This part stands fixed in the middle of a coolant socket. A sleeve valve closes on its front end, and it pushes open the valve of the arriving plug. Measure from its flat front face.

- Sleeve and plug nose, both bored 9.3 mm, slide over its front end. An O-ring, bore 6.5, cord 1.5, must seal there.
- The sleeve's land starts 1 mm behind its front, which is flush with this part when shut. Its bore widens from 3.8 mm.
- The socket body has a 17 mm rear bore with a forward step at 32.45 mm, 16.3 mm inside. A circlip's face lies at 33.8 mm; its lugs reach in to about 10 mm diameter.
- The sleeve's spring, 14 mm outside and 11.7 mm inside, bears at 32.6 mm with up to 34 N. The plug's valve adds 18 N.
- Shut at 16 bar, the front end is pushed forwards with 109 N; 326 N at burst.
- Coolant, 6 l/min of water with 25% propylene glycol (PG25), must pass along it and out at the rear through 38 mm² or more.
- Yearly need: 100,000.

Head, shank and flange are one piece of 316, turned and then drilled, so none of them can come loose in the coolant.

The head is 9.2 mm, with a 2 mm groove starting 1 mm behind the face. Its 6.75 mm floor stretches the ring by 4%, which helps to hold it in the flow. A 30° cone then narrows to a 4 mm shank. That leaves 55 mm² inside a 9.3 mm bore, and 109 N over 12.6 mm² is only 9 MPa.

The flange is 16.9 mm across for a slip fit, and 1.2 mm thick, which leaves 0.15 mm of end play between step and circlip. Five 4.2 mm holes on a 9 mm circle give 69 mm² before the spring's end coil and the clip's lugs cover part; about 55 mm² should remain, to be tested.

The webs between the holes are only 1.1 mm wide. A 45° hub stiffens them, and its 11.4 mm base centres the spring.

CAD program (FreeCAD, mm):

```python
"""Stem."""

import math

import FreeCAD as App
import Part
from FreeCAD import Vector

BREAK = 0.2  # edge break
PLAY = 0.1  # of a valve or a ring in its bore, on the diameter
GROOVE_W = 2
GROOVE_EDGE = 0.15
HEAD_GROOVE_D = 6.75
ROOT_R = 0.5
VALVE_BORE, HEAD_L, HEAD_LAND = 9.3, 3.8, 1
HEAD_D = VALVE_BORE - PLAY
SOCKET_L = 44.5
VALVE_AT = 8.5  # this part's flat front face, from the socket's mouth
SHANK_D, SHANK_ANGLE, STEM_FLANGE_T = 4, 30, 1.2
HUB_D, HUB_ANGLE = 11.4, 45  # a cone stiffens the flange between its holes and centres the spring
STEM_HOLES, STEM_HOLE_D, STEM_PCD = 5, 4.2, 9  # the spring's end coil and the circlip's lugs cover part of them
SOCKET_CLIP = dict(bore=17, groove=17.8, lug=3.9, back=2.1, hole=1.7, gap=4.4)
CLIP_T = 1
CLIP_EDGE = 1.2


def run(d0, d1, angle):
    """Length of a cone between two diameters."""
    return abs(d1 - d0) / 2 / math.tan(math.radians(angle))


SOCKET_CLIP_AT = SOCKET_L - CLIP_EDGE - CLIP_T
STEM_L = SOCKET_CLIP_AT - VALVE_AT
HEAD_LINE = [(HEAD_D - 2 * BREAK, 0), (HEAD_D, BREAK), (HEAD_D, HEAD_L)]
STEM_D = SOCKET_CLIP["bore"] - PLAY  # a slip fit, so that the head centres itself in sleeve and nose
SHANK_TO = STEM_L - STEM_FLANGE_T
SHANK_LINE = [(SHANK_D, HEAD_L + run(HEAD_D, SHANK_D, SHANK_ANGLE)), (SHANK_D, SHANK_TO - run(SHANK_D, HUB_D, HUB_ANGLE))]
STEM_FLANGE_LINE = [(HUB_D, SHANK_TO), (STEM_D - BREAK, SHANK_TO), (STEM_D, SHANK_TO + BREAK / 2), (STEM_D, STEM_L)]


def section(outline):
    """Half section between an outline and the axis, ready to revolve."""
    points = [(0, outline[0][1]), *[(d / 2, z) for d, z in outline], (0, outline[-1][1])]
    return Part.Face(Part.makePolygon([Vector(x, 0, z) for x, z in points + points[:1]]))


def seal_groove(land_d, floor_d, z):
    """Section of an O-ring groove with both edges broken, ready to revolve."""
    land, floor = land_d / 2, floor_d / 2
    edge = land + math.copysign(GROOVE_EDGE, floor - land)
    points = [
        (land, z - GROOVE_EDGE), (edge, z), (floor, z), (floor, z + GROOVE_W), (edge, z + GROOVE_W),
        (land, z + GROOVE_W + GROOVE_EDGE),
    ]
    return Part.Face(Part.makePolygon([Vector(x, 0, z) for x, z in points + points[:1]]))


root_z = SHANK_LINE[-1][1]
axis = Vector(0, 0, 1)

stem = section(HEAD_LINE + SHANK_LINE + STEM_FLANGE_LINE).revolve(Vector(0, 0, 0), axis, 360)
root = min(stem.Edges, key=lambda e: e.CenterOfMass.distanceToPoint(Vector(0, 0, root_z)))
stem = stem.makeFillet(ROOT_R, [root])
stem = stem.cut(seal_groove(HEAD_D, HEAD_GROOVE_D, HEAD_LAND).revolve(Vector(0, 0, 0), axis, 360))

holes = []
for i in range(STEM_HOLES):
    angle = 2 * math.pi * i / STEM_HOLES
    at = Vector(STEM_PCD / 2 * math.cos(angle), STEM_PCD / 2 * math.sin(angle), root_z)
    holes.append(Part.makeCylinder(STEM_HOLE_D / 2, STEM_L - root_z, at))

result = stem.cut(holes)
Part.show(result)
```
